We need the block that carries one drive wheel's axle in an indoor robot; 120 a year. Datum: the axle's axis, with z = 0 at the face toward the motor and z positive toward the wheel.

The axle runs in two 6805 bearings (25 × 37 × 7) with a 22 mm spacer between them. The first bearing starts at z = 4. Before it turns the axle's collar, 28.5 mm across. A flat motor plate closes the z = 0 end and a flat retainer with a 33 mm bore the other; both have 5.5 mm holes 27 mm either side of the axis, level with it. The robot's 6 mm base plate lies 23 mm below the axis, with countersunk holes for M5 × 16 screws at 23 mm either side, z = 8 and z = 24.

The wheel's plane is at z = 120. Reckon with 225 N upward there, shocks included. The assembled drive must slide out through a window 78 wide, from 25 below to 27 above the axis.

The bearings set the accuracy, so both share one bore, cut in one set-up. I mill the block from 6061-T6: it is light and takes threads directly.

A 33 mm bore, 4 mm deep, clears the turning collar and leaves a shoulder for the first outer ring. From there the bore is 37 mm. The bearing stack is 36 mm, and a length of 40.2 mm leaves 0.2 mm of play under the retainer, so the rings are never squeezed.

The outer bearing sees 225 × 112.5/29 = 873 N. The wheel tries to lift the block off the plate: 225 × 120 = 27 N m about the inner edge, or about 500 N in each outer foot screw, which M5 carries easily. The foot threads are 12 mm deep for the 10 mm that the screws reach in.

The outline is 72 × 46 mm with cut upper corners, and passes the window. The wall under the bore is 4.5 mm.

CAD program (CadQuery, mm):

```python
"""Bearing housing. y is up, z = 0 the face toward the motor."""

import math
import cadquery as cq

WHEEL_R = 120
WALL = 3
FLOOR_Z = 88
PLATE_Z, PLATE_T = FLOOR_Z + WALL, 6
PLATE_TOP = PLATE_Z + PLATE_T
MOTOR_X = 130
BEARING_D = 37
BEARING_W = 7
BEARING_GAP = 22
END_PLAY = 0.2
HOUSING_W, HOUSING_SCREW, HOUSING_BORE, COLLAR_ROOM = 72, 27, 33, 4
END_THREAD_DEPTH, FOOT_THREAD_DEPTH = 11, 12
HOUSING_X, HOUSING_HALF = MOTOR_X + END_PLAY, WHEEL_R - PLATE_TOP
BEARING_X = HOUSING_X + COLLAR_ROOM
SLEEVE_X = BEARING_X + 2 * BEARING_W + BEARING_GAP
HOUSING_L = SLEEVE_X + END_PLAY - HOUSING_X
HOUSING_FEET = [(y, z) for y in (23, -23) for z in (8, 24)]  # across and along the axle
PITCH = {3: 0.5, 4: 0.7, 5: 0.8, 6: 1, 8: 1.25, 12: 1.75}


def point_of(d):
    """The length of a 118 degree drill's point."""
    return d / 2 / math.tan(math.radians(59))


def tapped(plane, points, d, depth):
    """Blind threads under points of a plane, with the tap drill's holes below them."""
    core = d - PITCH[d]
    deep = depth + 3 * PITCH[d]
    thread = (
        cq.Workplane("XZ")
        .polyline([(0, -deep - point_of(core)), (core / 2, -deep), (core / 2, -depth), (d / 2, -depth), (d / 2, 0), (0, 0)])
        .close()
        .revolve(360, (0, 0, 0), (0, 1, 0))
        .val()
    )
    return cq.Workplane(plane).pushPoints(points).eachpoint(lambda loc: thread.moved(loc), useLocalCoordinates=True)


END_SCREWS = [(-HOUSING_SCREW, 0), (HOUSING_SCREW, 0)]

x, y = HOUSING_W / 2, HOUSING_HALF
housing = (
    cq.Workplane("XY")
    .polyline([(x, -y), (x, 9), (x - 14, y), (14 - x, y), (-x, 9), (-x, -y)])
    .close()
    .extrude(HOUSING_L)
)
housing = housing.edges("|Z").filter(lambda e: e.Center().y > 0).fillet(6)
housing = housing.edges("|Z and <Y").fillet(2)

housing = (
    housing.faces(">Z")
    .workplane(origin=(0, 0, 0))
    .cboreHole(HOUSING_BORE, BEARING_D, HOUSING_L - COLLAR_ROOM)
)
housing = housing.faces(">Z").edges("%CIRCLE").edges(cq.selectors.RadiusNthSelector(-1)).chamfer(0.5)

motor_end = cq.Plane(origin=(0, 0, 0), xDir=(1, 0, 0), normal=(0, 0, -1))
wheel_end = cq.Plane.named("XY", origin=(0, 0, HOUSING_L))
foot = cq.Plane.named("XZ", origin=(0, -HOUSING_HALF, 0))

result = (
    housing.cut(tapped(motor_end, END_SCREWS, 5, END_THREAD_DEPTH))
    .cut(tapped(wheel_end, END_SCREWS, 5, END_THREAD_DEPTH))
    .cut(tapped(foot, HOUSING_FEET, 5, FOOT_THREAD_DEPTH))
)
```
